When a scissor lift is fully down, the upper arm on each side has to come to rest on the lower one, at the lower one's middle pin. Both arms are hollow steel sections 250 mm deep and 100 mm wide with 8 mm walls; they lie parallel, with centre lines 324.5 mm apart, and meet squarely face to face. With the load at one side of the deck a single rest takes up to 60 kN, and 60 are needed a year.

The arms' depths take 250 mm of the 324.5 mm, which leaves a block 74.5 mm high. The arms are parallel when they meet, so both ends are cut square.

The section is 60 mm along the arm and 80 mm across it. At 60 kN the block itself sees only 12.5 MPa, so S235 is enough. The width matters more: 80 mm on a 100 mm arm brings the force close to the side walls, where a narrow block would press on the middle of an 8 mm face.

A length sawn from flat bar gives the whole shape. It is welded to the lower arm, and the upper arm simply lands on it.

The model, in build123d:

```python
"""Inner rest. Its height runs along x, from the lower arm's face at x = 0, and y runs along the arm. It stands at the lower arm's middle pin, and the upper arm closes onto it 51 mm along from its own."""

import math
from build123d import *

ARM_L = 2100
ARM = dict(w=250, h=100, wall=8, r=12)
ANGLE_CLOSED = 9
REST = dict(w=60, h=80)
CLOSED_SLOPE = math.radians(ANGLE_CLOSED)
REST_H = ARM_L * math.sin(CLOSED_SLOPE) * math.cos(CLOSED_SLOPE) - ARM["w"]  # between the inner arms of the two stages, closed


def section(kind, w=0, h=0, wall=0, r=0, d=0):
    """A stock section: box, tube and bar about their middle, angle from its corner, channel from its back."""
    with BuildSketch() as s:
        if kind == "box":
            RectangleRounded(w, h, r)
            RectangleRounded(w - 2 * wall, h - 2 * wall, r - wall, mode=Mode.SUBTRACT)
        elif kind == "tube":
            Circle(d / 2)
            Circle(d / 2 - wall, mode=Mode.SUBTRACT)
        elif kind == "round":
            Circle(d / 2)
        elif kind == "angle":
            Polygon((0, 0), (w, 0), (w, wall), (wall, wall), (wall, h), (0, h), align=None)
        elif kind == "channel":
            Polygon((-w / 2, 0), (w / 2, 0), (w / 2, h), (w / 2 - wall, h), (w / 2 - wall, wall), (wall - w / 2, wall), (wall - w / 2, h), (-w / 2, h), align=None)
        else:
            Rectangle(w, h)
    return s.sketch


kind = "rect"
sizes = REST
start = 0
end = REST_H
mitres = (0, 0)
bevels = (0, 0)

with BuildPart() as bar:
    extrude(Plane.YZ.offset(start - 300) * section(kind, **sizes), amount=end - start + 600)
    for x, way, mitre, bevel in zip((start, end), (1, -1), mitres, bevels):
        split(bisect_by=Plane((x, 0, 0), z_dir=Vector(1, -math.tan(math.radians(mitre)), -math.tan(math.radians(bevel))) * way))

result = bar.part
```
